A control flap forms the rear edge of an aircraft's left tail panel. Positions are behind the hinge line, below it, and along it from the flap's inner end.

- Bay: 312 mm long; the panel's edge stands 0.7 mm ahead of the hinge line.
- The flap completes the panel's symmetric section: 31 mm from hinge line to trailing edge, about 6.8 mm thick at the hinge inboard and 6.4 outboard, 1 mm at the rear. The hinge line lies 1 mm above mid-thickness.
- It turns ±25° on a flexible tape, 0.5 mm thick, from 15 to 307 mm along, which needs 4 mm of grip.
- A lever 2 mm thick enters from below at 7.5 to 9.5 mm along, 6 to 17 mm behind the hinge and up to 0.8 mm under it.
- Air load: 0.11 N m about the hinge. A stalled servo gives 0.66 N m.
- Outdoors; 150 a year. Light weight matters at the tail.

The flap is long, thin and hollow, with slots for tape and lever, so I print it in PA12. The length is 310 mm, which leaves 1 mm at each end of the bay.

The front face stands 0.7 mm behind the hinge line. From 1.2 mm below the line it slopes back at 25°, so the lower edge doesn't hit the panel when the flap goes fully down. The tape sits in a slit 0.6 mm high and 4 mm deep, which leaves 0.05 mm of glue on each face.

The servo's torque enters at the lever, so the inner 13 mm stay solid round its 2.2 mm slot. Beyond that the flap is hollow with 0.85 mm walls, starting 1 mm behind the tape's slit. The outer end is open and a 4 mm hole pierces the underside near the solid part, so powder can be blown out from end to end.

The part in build123d (millimetres):

```python
"""Left flap, where it lies in the tail panel: x runs forward, y outboard, z up from mid-thickness.
The hinge line starts at the flap's inner end, at x = 173.1, y = 45, z = 1, and slants 2.4 degrees aft on its way outboard."""

import functools
import math
from build123d import *

SEAM = 0.09  # half the adhesive line between two formed halves
FIT = 0.1  # adhesive line at printed and laser-cut faces
PRINT_WALL = 0.85
WING_AERIAL = (-154, 477)
FOOT_SPIGOT = 10
WING_X, WING_Z, INCIDENCE, DIHEDRAL = 769, 34, 4, 0.7
ROOT_Y = 78
TIP_Y = 800
ROOT_CHORD, TIP_CHORD, TIP_SWEEP = 308, 212, 68
WING_THICKNESS, WING_CAMBER = 0.11, 0.02  # NACA 2411
WING_EDGE = 2.1  # trailing edge of two skins
SKIN_WALL = {1: 1.0, -1: 0.9}
MAIN_TUBE = (665, 38)
WING_DRAINS, DRAIN_D = [(-195, 495), (-181, 764)], 3  # x and y in the lower skin; they also let the closed wing breathe
WING_SCREW_Y = 250
WING_SCREW_DOWN = 16
BUSH_D = 11
AILERON_FROM, AILERON_TO, AILERON_CHORD, AILERON_LINK_Y, AILERON_HINGE_Z = 555, 775, 44, 665, 5.7
FLAP_RANGE = 25
SERVO_WINDOW = (-38, 24, -43, 8)
POD_Y = 460
POD_SENSOR_X = -170
TAIL_THICKNESS = 0.09
TAIL_EDGE = 1.0
TAIL = [(24, 298, 143), (170, 273, 137), (315, 248, 131), (344, 240, 130), (363, 230, 129), (375, 218, 129), (381, 203, 130)]  # y, leading edge, trailing edge
FLAP_FROM, FLAP_TO, FLAP_CHORD, FLAP_LINK_Y, FLAP_HINGE_Z = 45, 355, 31, 50, 1
HINGE_GAP, HINGE_T, HINGE_LAP, END_GAP = 0.7, 0.5, 4, 2  # gap to each side of the hinge line
AILERON_SERVO = (72, -5.3)
LEVER_T = 2
BALL_D = 5
FLAP_HORN_FOOT = (-17, -6, -0.8, -4.5)
WING_AT = Pos(WING_X, 0, WING_Z) * Rot(X=DIHEDRAL) * Rot(Y=-INCIDENCE)
UP = (0, 0, 1)
DOWN = (0, 0, -1)
AHEAD = (1, 0, 0)
CUT, KEEP = Mode.SUBTRACT, Mode.INTERSECT


def smooth(rows, x):
    """The row at x, on curves that pass through the given rows without overshoot and run on straight past the ends."""
    rates = [[(v - u) / (b[0] - a[0]) for u, v in zip(a, b)] for a, b in zip(rows, rows[1:])]
    slopes = [rates[0], *([2 * p * q / (p + q) if p * q > 0 else 0 for p, q in zip(a, b)] for a, b in zip(rates, rates[1:])), rates[-1]]
    if not rows[0][0] < x < rows[-1][0]:
        k = 0 if x <= rows[0][0] else -1
        return [value + slope * (x - rows[k][0]) for value, slope in zip(rows[k], slopes[k])][1:]
    k = max(i for i, row in enumerate(rows) if row[0] <= x)
    h = rows[k + 1][0] - rows[k][0]
    t = (x - rows[k][0]) / h
    return [(1 + 2 * t) * (1 - t) ** 2 * a + t * (1 - t) ** 2 * h * p + t * t * (3 - 2 * t) * b + t * t * (t - 1) * h * q for a, b, p, q in zip(rows[k], rows[k + 1], slopes[k], slopes[k + 1])][1:]


def steps(start, end, count):
    return [start + (end - start) * k / count for k in range(count + 1)]


def curve(points):
    return Edge.make_spline(points, parameters=list(range(len(points))))


def strip(outer, inner):
    """The closed outline between two curves that run the same way."""
    return Wire([curve(outer), Edge.make_line(outer[-1], inner[-1]), curve(inner[::-1]), Edge.make_line(inner[0], outer[0])])


def facing(origin, way, x_dir=AHEAD):
    """The place at origin whose z points along way."""
    way = Vector(way).normalized()
    x_dir = Vector(x_dir if abs(way.dot(Vector(x_dir))) < 0.99 else UP)
    return Plane(origin, x_dir - way * x_dir.dot(way), way).location


def block(x0, x1, y0, y1, z0, z1, mode=Mode.ADD):
    with Locations(((x0 + x1) / 2, (y0 + y1) / 2, (z0 + z1) / 2)):
        Box(abs(x1 - x0), abs(y1 - y0), abs(z1 - z0), mode=mode)


def round_bar(d, z0, z1, mode=Mode.ADD):
    with Locations((0, 0, (z0 + z1) / 2)):
        Cylinder(d / 2, abs(z1 - z0), mode=mode)


def foil_points(y, lead, trail, thickness, face, depth=0.0, camber=0.0, edge=1.0, lift=0.0, start=0.0, end=1.0):
    """The upper (face 1) or lower (face -1) side of a four-digit section, depth under its outside, from start to end of the chord."""

    def skin(u):
        half = 5 * thickness * (0.2969 * u ** 0.5 - 0.126 * u - 0.3516 * u ** 2 + 0.2843 * u ** 3 - 0.1036 * u ** 4)
        mean = camber * ((0.8 * u - u * u) / 0.16 if u < 0.4 else (0.2 + 0.8 * u - u * u) / 0.36)
        return Vector(lead + (trail - lead) * u, y, lift + (lead - trail) * (mean + face * half) + face * u * edge / 2)

    def under(u):
        way = (skin(u + 1e-5) - skin(u - 1e-5)).normalized() if u > 1e-4 else Vector(0, 0, face)
        return skin(u) - Vector(way.Z, 0, -way.X) * face * depth

    return [under(root * root) for root in steps(start ** 0.5, end ** 0.5, 14)]


def foil(section, y, depth=0.0, start=0.0, end=1.0):
    """The closed outline of a wing, tail or fin section at y."""
    upper, lower = (section(y, face, depth, start, end) for face in (1, -1))
    if start:
        return strip(upper, lower)
    return Wire([curve(upper[::-1] + lower[1:]), Edge.make_line(lower[-1], upper[-1])])


def foil_body(section, stations, depth=0.0, start=0.0, end=1.0):
    return Solid.make_loft([foil(section, y, depth, start, end) for y in stations])


def wing_edges(y):
    """x of the leading and the trailing edge."""
    t = (y - ROOT_Y) / (TIP_Y - ROOT_Y)
    return -TIP_SWEEP * t, -TIP_SWEEP * t - ROOT_CHORD - (TIP_CHORD - ROOT_CHORD) * t


def wing_section(y, face, depth=0.0, start=0.0, end=1.0):
    return foil_points(y, *wing_edges(y), WING_THICKNESS, face, depth, WING_CAMBER, WING_EDGE, 0, start, end)


def wing_point(x, y, face, depth=0.0):
    lead, trail = wing_edges(y)
    return wing_section(y, face, depth, end=(lead - x) / (lead - trail))[-1]


def tail_section(y, face, depth=0.0, start=0.0, end=1.0):
    return foil_points(y, *smooth(TAIL, y), TAIL_THICKNESS, face, depth, 0, TAIL_EDGE, 0, start, end)


def toward_tip(start, end, count):
    """Stations that close up toward the end."""
    return [start + (end - start) * (0.06 * t + 0.94 * math.sin(t * math.pi / 2)) for t in steps(0, 1, count)]


def hinge_place(trailing_edge, chord, start, end, link_y, z):
    """On the hinge line at the pushrod: x ahead, y outboard along the hinge."""
    sweep = math.atan2(trailing_edge(start) - trailing_edge(end), end - start)
    return Pos(trailing_edge(start) + chord - (link_y - start) * math.tan(sweep), link_y, z) * Rot(Z=math.degrees(sweep))


AILERON_AT = hinge_place(lambda y: wing_edges(y)[1], AILERON_CHORD, AILERON_FROM, AILERON_TO, AILERON_LINK_Y, AILERON_HINGE_Z)
FLAP_AT = hinge_place(lambda y: smooth(TAIL, y)[1], FLAP_CHORD, FLAP_FROM, FLAP_TO, FLAP_LINK_Y, FLAP_HINGE_Z)
AILERON_SPAN = (AILERON_FROM - AILERON_LINK_Y, AILERON_TO - AILERON_LINK_Y)
FLAP_SPAN = (FLAP_FROM - FLAP_LINK_Y, FLAP_TO - FLAP_LINK_Y)
FLAP_HINGE = (10, FLAP_SPAN[1] - 3)


def on_wing(x, y, face):
    """The place on the upper or lower skin whose z points out."""
    point = wing_point(x, y, face)
    return facing(point, point - wing_point(x, y, face, 1))


WING_SCREW_AT = facing((MAIN_TUBE[0], WING_SCREW_Y, MAIN_TUBE[1] - WING_SCREW_DOWN), DOWN)
AERIAL_AT = on_wing(*WING_AERIAL, 1) * Pos(0, 0, 0.02)


def surface_room(span, deflection):
    """What a control surface may fill, in its hinge's frame: bevelled under the hinge strip."""
    with BuildPart() as room:
        with BuildSketch(Plane.XZ.offset(-span[0])):
            Polygon((-HINGE_GAP, 15), (-80, 15), (-80, -26), (-HINGE_GAP - 24.8 * math.tan(math.radians(deflection)), -26), (-HINGE_GAP, -1.2), align=None)
        extrude(amount=span[0] - span[1])
    return room.part


def hinge_slit(span):
    block(-HINGE_GAP - HINGE_LAP, HINGE_GAP + HINGE_LAP, span[0] - FIT, span[1] + FIT, -HINGE_T / 2 - 0.05, HINGE_T / 2 + 0.05, CUT)


def horn_slot(foot):
    block(foot[0] - FIT, foot[1] + FIT, BALL_D / 2 - FIT, BALL_D / 2 + LEVER_T + FIT, -20, foot[2], CUT)


def chord_share(edges, hinge, y, ahead):
    """How far along the chord at y the line lies that runs that far ahead of the hinge."""
    lead, trail = edges(y)
    return (lead - (hinge * Pos(ahead, y - hinge.position.Y, 0)).position.X) / (lead - trail)


def skin_cuts(face):
    """In plan: the aileron's bay, and in the lower skin the servo's window."""
    with BuildSketch() as cuts:
        with Locations(Location(tuple(AILERON_AT.position)[:2], AILERON_AT.orientation.Z)):
            with Locations((HINGE_GAP - 30, sum(AILERON_SPAN) / 2)):
                RectangleRounded(60, AILERON_TO - AILERON_FROM + 2 * END_GAP, 2.2)
            if face < 0:
                rear, front, inner, outer = SERVO_WINDOW
                with Locations((AILERON_SERVO[0] + (rear + front) / 2, (inner + outer) / 2)):
                    RectangleRounded(front - rear, outer - inner, 3)
    return cuts.sketch


def skin_holes(face, hand):
    """Drilled holes, as on the left wing: the place on the outside and the diameter."""
    if face > 0:
        return [(AERIAL_AT, FOOT_SPIGOT + 0.2)]
    drains = [(on_wing(x, y, -1), DRAIN_D) for x, y in WING_DRAINS]
    return [(WING_AT.inverse() * WING_SCREW_AT * Pos(0, 0, 2.5), BUSH_D + 0.2), *drains] + [(on_wing(POD_SENSOR_X + 30, POD_Y, -1), 6)] * (hand < 0)


def skin(face, hand):
    def outline(y, depth):
        *points, edge = wing_section(y, face, depth)
        return [Vector(p.X, y, face * max(face * p.Z, SEAM)) for p in points] + [Vector(wing_edges(y)[1], y, edge.Z)]

    with BuildPart() as half:
        add(Solid.make_loft([strip(outline(y, 0), outline(y, SKIN_WALL[face])) for y in (ROOT_Y, TIP_Y)]))
        extrude(skin_cuts(face), amount=30, both=True, mode=CUT)
        for place, d in skin_holes(face, hand):
            with Locations(place):
                round_bar(d, -5, 5, CUT)
    return half.part


def tail_edges(y):
    return smooth(TAIL, y)


@functools.cache
def tail_body():
    return foil_body(tail_section, toward_tip(TAIL[0][0], TAIL[-1][0], 16))


@functools.cache
def make_left_flap():
    with BuildPart() as flap:
        add(tail_body())
        add(FLAP_AT * surface_room(FLAP_SPAN, FLAP_RANGE), mode=KEEP)
        add(Solid.make_loft([foil(tail_section, y, PRINT_WALL, chord_share(tail_edges, FLAP_AT, y, -HINGE_GAP - HINGE_LAP - 1), 0.94) for y in steps(FLAP_LINK_Y + 8, FLAP_TO + 3, 6)]), mode=CUT)
        with Locations(FLAP_AT):
            hinge_slit(FLAP_HINGE)
            horn_slot(FLAP_HORN_FOOT)
            with Locations((-10, 12, 0)):  # lets the powder out
                round_bar(4, -8, -FLAP_HINGE_Z, CUT)
    return flap.part


result = make_left_flap()
```
